The front bearing of a servo motor fixes the shaft lengthwise, so its outer ring must be clamped in the end shield. The keeper does that from inside the motor, where no tool can reach once the rotor is in.

- Bearing: 80 mm outside. Its outer ring reaches in to about 65 mm, and the inner ring, up to 50 mm across, turns at 4500 rpm. The ring's rear face is the datum.
- The shield's hub face lies 0.15 mm short of the datum, so the ring stands proud.
- Four M5 screws come through the shield from the front, on a 98 mm circle at 90° spacing, and end 6 mm behind the datum.
- A 45 mm shaft collar turns inside the keeper.
- Room: 130 mm across, and 13 mm behind the datum to the windings.
- The bearing carries 1.8 kN radially. Its outer ring must not shift.
- 6,000 a year.

The screws come from the front and nobody can hold nuts behind, so the keeper itself must carry the threads. That calls for steel: in 5 mm of S355 an M5 thread has six turns. The screws end 1 mm behind it.

Because the bearing stands 0.15 mm proud, a plain flat ring touches the bearing before the hub. It needs no step, and one stroke of a compound die blanks it. The four holes are then drilled and tapped in a jig, and the ring is zinc plated.

The outside is 114 mm, which leaves 5.5 mm of steel beyond each thread. The 63 mm bore covers the whole face of the outer ring. It stays more than 6 mm clear of the inner ring and 9 mm clear of the shaft collar.

CAD program (FreeCAD, mm):

```python
"""Bearing keeper."""

from math import cos, radians, sin

import FreeCAD as App
import Part
from FreeCAD import Vector

KEEPER_D = 114
KEEPER_BORE = 63
KEEPER_T = 5
KEEPER_CIRCLE = 98


def polar(r, angle):
    return (r * cos(radians(angle)), r * sin(radians(angle)))


DIAGONALS = (45, 135, 225, 315)
KEEPER_SCREWS = [polar(KEEPER_CIRCLE / 2, a) for a in DIAGONALS]


def annulus(outer, inner, height):
    ring = Part.makeCylinder(outer / 2, height)
    return ring.cut(Part.makeCylinder(inner / 2, height))


keeper = annulus(KEEPER_D, KEEPER_BORE, KEEPER_T)
for x, y in KEEPER_SCREWS:
    keeper = keeper.cut(Part.makeCylinder(5 / 2, KEEPER_T + 2, Vector(x, y, -1)))

result = keeper
Part.show(result)
```
